Needed: 600 soft gripping faces a year for the thumb tip of a robot hand.
- It is held by a zinc back with a 1.75 mm wall round the sides and far end of an open hollow. From the tip's hinge axis, the back's edge begins at 8.5 mm along the thumb, and lies 6.3 mm above the axis, rising to 7.1 mm toward the end. The hollow begins at 9.6 mm.
- The metal tip ends at 39 mm and is about 19 mm wide; the pad completes its outline on the palm side.
- The thumb presses with about 10 N in a pinch, often on small, smooth or greasy things. Up to 59 N may bear on it.
- It must also work capacitive touchscreens.
- It must not shift sideways on the metal.

Greasy objects point to nitrile rubber, and touchscreens to a carbon filling that makes it conduct; the response on real screens is still to be tested. The pad is pressed to shape in one piece.

It fills the whole palm side of the tip, from 8.5 mm to the end at 39 mm, and is about 11 mm thick in the middle. That depth lets it wrap round small objects.

A plug on its upper face stands 1.2 mm into the hollow of the metal back. The plug places the pad for bonding and takes the sideways push, so the glue line is not left to carry it alone.

For small, smooth things there are 27 round nubs in seven staggered rows, 2.8 mm apart in each row. They are caps of 1 mm radius that stand out only 0.35 mm, so they leave the mould easily and flatten under a firm grip.

The model, in CadQuery:

```python
"""Thumb pad."""

import math
import cadquery as cq

TIP_WALL = 1.75
THUMB_TIP_ROWS = [(2, -9.6, 9.6, -4.2, 14.6, 3.1, 5.5), (10, -9.6, 9.6, -4.3, 13.2, 2.9, 5.5), (17, -9.5, 9.5, -4.3, 12.4, 2.6, 5.8),
                  (22, -9.4, 9.4, -3.9, 12, 2.4, 6.2), (39, -9, 9, -3.2, 11.6, 2.2, 6.6)]
THUMB_DOME = 13
NUB_R, NUB_H, NUB_PITCH, NUB_FROM, NUB_ROWS = 1, 0.35, 2.8, 18, (4, 5, 4, 5, 4, 3, 2)  # grip nubs on the thumb's pad
THUMB_PAD_FROM = 8.5  # the pad begins close to the joint, so that the casting stays thin
UP = (0, 0, 1)


def section(x, y0, y1, z0, z1, n, mid, slope):
    """The outline across X at x: y0 to y1 wide at height mid, z0 to z1 high. n: 2 an ellipse, 3 full."""
    y, half, edges = (y0 + y1) / 2, (y1 - y0) / 2, []
    for high in (z1 - mid, z0 - mid):
        lean = min(slope * abs(high), 0.6 * half)
        turns = [k * math.pi / 400 for k in range(401)]
        rise = [abs(math.sin(t)) ** (2 / n) if 0 < k < 400 else 0 for k, t in enumerate(turns)]
        fine = [cq.Vector(x, y + (half - lean * r) * math.copysign(abs(math.cos(t)) ** (2 / n), math.cos(t)), mid + high * r)
                for t, r in zip(turns, rise)]
        run = [0]
        for a, b in zip(fine, fine[1:]):
            run.append(run[-1] + (b - a).Length)
        points = [fine[0]]
        for k in range(1, 12):
            s = run[-1] * k / 12
            i = sum(r <= s for r in run) - 1
            points.append(fine[i] + (fine[i + 1] - fine[i]) * ((s - run[i]) / (run[i + 1] - run[i])))
        points.append(fine[-1])
        ways = [cq.Vector(0, -lean, way * high).normalized() * (run[-1] / 12) for way in (1, -1)]
        edges.append(cq.Edge.makeSpline(points, tangents=ways, parameters=list(range(13)), scale=False))
    return cq.Wire.assembleEdges(edges)


def domed(row, depth):
    """Rows that close the last row as a dome."""
    x, y0, y1, z0, z1, n, mid = row
    return [(x - depth * (1 - math.sqrt(1 - f * f)), y0 * f, y1 * f, mid + (z0 - mid) * f, mid + (z1 - mid) * f, n, mid)
            for f in (1, 0.99, 0.97, 0.93, 0.87, 0.8, 0.7, 0.6, 0.5, 0.4, 0.3, 0.2, 0.12)]


def even(rows, count=24):
    """Rows at even steps, on curves that pass through the given ones and never overshoot them."""
    steps = [math.hypot(b[0] - a[0], max(abs(v - u) for u, v in zip(a[1:5], b[1:5]))) for a, b in zip(rows, rows[1:])]
    rates = [[(v - u) / h for u, v in zip(a, b)] for a, b, h in zip(rows, rows[1:], steps)]
    slopes = [rates[0], *([2 * p * q / (p + q) if p * q > 0 else 0 for p, q in zip(a, b)] for a, b in zip(rates, rates[1:])), rates[-1]]
    out = []
    for i in range(count):
        s, k = i * sum(steps) / (count - 1), 0
        while k < len(steps) - 1 and s > steps[k]:
            s, k = s - steps[k], k + 1
        t, h = s / steps[k], steps[k]
        out.append([(1 + 2 * t) * (1 - t) ** 2 * a + t * (1 - t) ** 2 * h * p + t * t * (3 - 2 * t) * b + t * t * (t - 1) * h * q
                    for a, b, p, q in zip(rows[k], rows[k + 1], slopes[k], slopes[k + 1])])
    return out


def neighbours(rows):
    """The rows before and after each row."""
    return [(rows[max(k - 1, 0)], rows[min(k + 1, len(rows) - 1)]) for k in range(len(rows))]


def laid(rows, wall, dome):
    """The rows of a body, moved in by wall and closed by a dome."""
    if wall:
        rows = [(r[0], *(r[i] + wall * math.hypot(1, (b[i] - a[i]) / (b[0] - a[0])) * (1 if i % 2 else -1) for i in range(1, 5)), *r[5:])
                for r, (a, b) in zip(rows, neighbours(rows))]
    return even(rows[:-1] + domed((rows[-1][0] - wall, *rows[-1][1:]), dome - wall))


def body(rows, wall=0.0, dome=0.0, draft=1.5):
    """A smooth solid along X through rows (x, y0, y1, z0, z1, n, mid); with wall, the room inside it."""
    rows = laid(rows, wall, dome)
    steep = [min(math.hypot(1, max(abs(b[1] - a[1]), abs(b[2] - a[2])) / (b[0] - a[0])), 4) for a, b in neighbours(rows)]
    return cq.Solid.makeLoft([section(*r, math.tan(math.radians(draft)) * s) for r, s in zip(rows, steep)])


def prism(points, width):
    """The outline drawn out to both sides of the XZ plane."""
    return cq.Workplane("XZ").polyline(points).close().extrude(width / 2, both=True)


def under_seam(start, lift=0.5):
    """All that lies on the pad's side of the seam, from start on."""
    rows = [r for r in THUMB_TIP_ROWS[:-1] if r[0] > start + 2]
    end, last = THUMB_TIP_ROWS[-1][0], THUMB_TIP_ROWS[-1][6]
    line = [(start, rows[0][6] + lift), *((r[0], r[6] + lift) for r in rows), (end - THUMB_DOME, last + lift), (end + 30, last + lift)]
    return prism([(start - 1, -30), (end + 30, -30), *line[::-1]], 80)


def tip_pocket():
    """The hollow of the back."""
    room = cq.Workplane(obj=body(THUMB_TIP_ROWS, TIP_WALL, THUMB_DOME))
    return room.intersect(prism([(THUMB_PAD_FROM + 0.2, -12), (60, -12), (60, 16), (THUMB_PAD_FROM + 1.6, 16)], 30))


tip_body = body(THUMB_TIP_ROWS, dome=THUMB_DOME)
pad = (
    cq.Workplane(obj=tip_body)
    .intersect(under_seam(THUMB_PAD_FROM))
    .union(tip_pocket().intersect(under_seam(THUMB_PAD_FROM, 1.7)))  # the plug that locates it
)

spots = [(NUB_FROM + row * NUB_PITCH * 0.9, (k - (count - 1) / 2) * NUB_PITCH)
         for row, count in enumerate(NUB_ROWS) for k in range(count)]
nubs = []
for x, y in spots:
    inside = cq.Edge.makeLine(cq.Vector(x, y, -20), cq.Vector(x, y, 4)).intersect(tip_body)
    point = cq.Vector(x, y, min(v.Z for v in inside.Vertices()))
    normal = tip_body.facesIntersectedByLine((x, y, -20), UP)[0].normalAt(point)
    nubs.append(cq.Solid.makeSphere(NUB_R, point - normal * (NUB_R - NUB_H), normal, -90, 90, 360))

result = pad.union(cq.Compound.makeCompound(nubs))
```
